- A pair of these carries the folding tiller of a walk-behind machine on its steering arm.
- Datum: the tiller's pivot axis, an M16 bolt that turns in the part.
- The steering arm's flat top is 58 mm below the pivot and reaches 56 mm behind it.
- The tiller folds 50° back from upright. A 16 mm sleeve on it, 40 mm from the pivot, must meet a stop at both ends. With the tiller upright the sleeve lies ahead of the pivot, 32° below level; folding lifts it.
- A gas spring of 500 N has its lower eye, 17 mm wide, between the pair. The eye's 8 mm pin is 34 mm behind the pivot and 30 mm below.
- The tiller's foot plates stand 40 mm apart outside the pair, with a 3 mm washer on each side.
- An operator may lean on the grips with 400 N, 0.75 m from the pivot.
- Outdoors; 400 a year.

Pivot, stops and spring pin all lie in one plane, so one laser-cut plate of 8 mm S355 holds them in their places. Two plates with 18 mm between them fill the 34 mm inside the washers and leave the spring's eye 1 mm free.

The stops are the ends of a curved slot, 16.4 mm wide, on the 40 mm radius. Leaning on the grips puts 400 x 0.75 / 0.04 = 7.5 kN on the sleeve, half on each ear: 3,750 / (16 x 8) = 29 MPa.

The pivot bore is 16.5 mm, so the bolt turns in it. The spring pin's hole is reamed to 8 mm for a press fit. The foot is 116 mm long for its weld to the steering arm, and the outline wraps closely round the holes above it.

The model, in build123d:

```python
"""Tiller ear. About the tiller's pivot. The stop sleeve runs in the curved slot."""

from math import asin, atan2, cos, degrees, dist, radians, sin
from build123d import *

TILLER_FOLD = 50
ARM_Z = 697
ARM_T = 20
EAR_T = 8
TILLER_PIVOT = (1642, 775)
TILLER_X = 1700
TILLER_STOP_R, TILLER_STOP_ANGLE, STOP_SLEEVE_D = 40, 212, 16
EAR_BORE = 16.5  # the tiller's M16 bolt turns in it
SPRING_EYES, SPRING_PIN_D = ((TILLER_X - TILLER_PIVOT[0], 165), (34, -30)), 8  # about the pivot, on the tiller and on the ears: 500 N lift it with 19 to 22 N m


def polar(r, angle, centre=(0, 0)):
    return centre[0] + r * cos(radians(angle)), centre[1] + r * sin(radians(angle))


def bearing_to(a, b):
    return degrees(atan2(b[1] - a[1], b[0] - a[0]))


def wrapped(*circles):
    """An outline drawn anticlockwise round circles (x, y, r): r = 0 is a corner, r < 0 a hollow."""
    normals = [bearing_to(a, b) - 90 + degrees(asin((a[2] - b[2]) / dist(a[:2], b[:2]))) for a, b in zip(circles, circles[1:] + circles[:1])]
    with BuildSketch() as s:
        with BuildLine():
            for k, c in enumerate(circles):
                start, end, after = normals[k - 1], normals[k], circles[(k + 1) % len(circles)]
                if c[2]:
                    sweep = (end - start) % 360 if c[2] > 0 else -((start - end) % 360)
                    ThreePointArc(*[polar(c[2], start + sweep * f, c) for f in (0, 0.5, 1)])
                Line(polar(c[2], end, c), polar(after[2], end, after))
        make_face()
    return s.sketch


def plate(outline, t, holes=(), cuts=()):
    """Flat work from z = 0 to t, with round holes (x, y, d) and other cut-outs."""
    with BuildPart() as p:
        with BuildSketch():
            add(outline)
            for x, y, d in holes:
                with Locations((x, y)):
                    Circle(d / 2, mode=Mode.SUBTRACT)
            for cut in cuts:
                add(cut, mode=Mode.SUBTRACT)
        extrude(amount=t)
    return p.part


EAR_REAR = SPRING_EYES[1][0] + 16

low = ARM_Z + ARM_T - TILLER_PIVOT[1]
arc = [polar(TILLER_STOP_R, TILLER_STOP_ANGLE - TILLER_FOLD * f) for f in (0, 0.5, 1)]
with BuildSketch() as slot:
    with BuildLine(mode=Mode.PRIVATE) as track:
        ThreePointArc(*arc)
    SlotArc(track.edge(), STOP_SLEEVE_D + 0.4)
outline = wrapped((0, 0, 26), (*arc[2], 17), (-66, low, 0), (EAR_REAR, low, 0), (*SPRING_EYES[1], 14))

result = plate(outline, EAR_T, [(0, 0, EAR_BORE), (*SPRING_EYES[1], SPRING_PIN_D)], [slot.sketch])
```
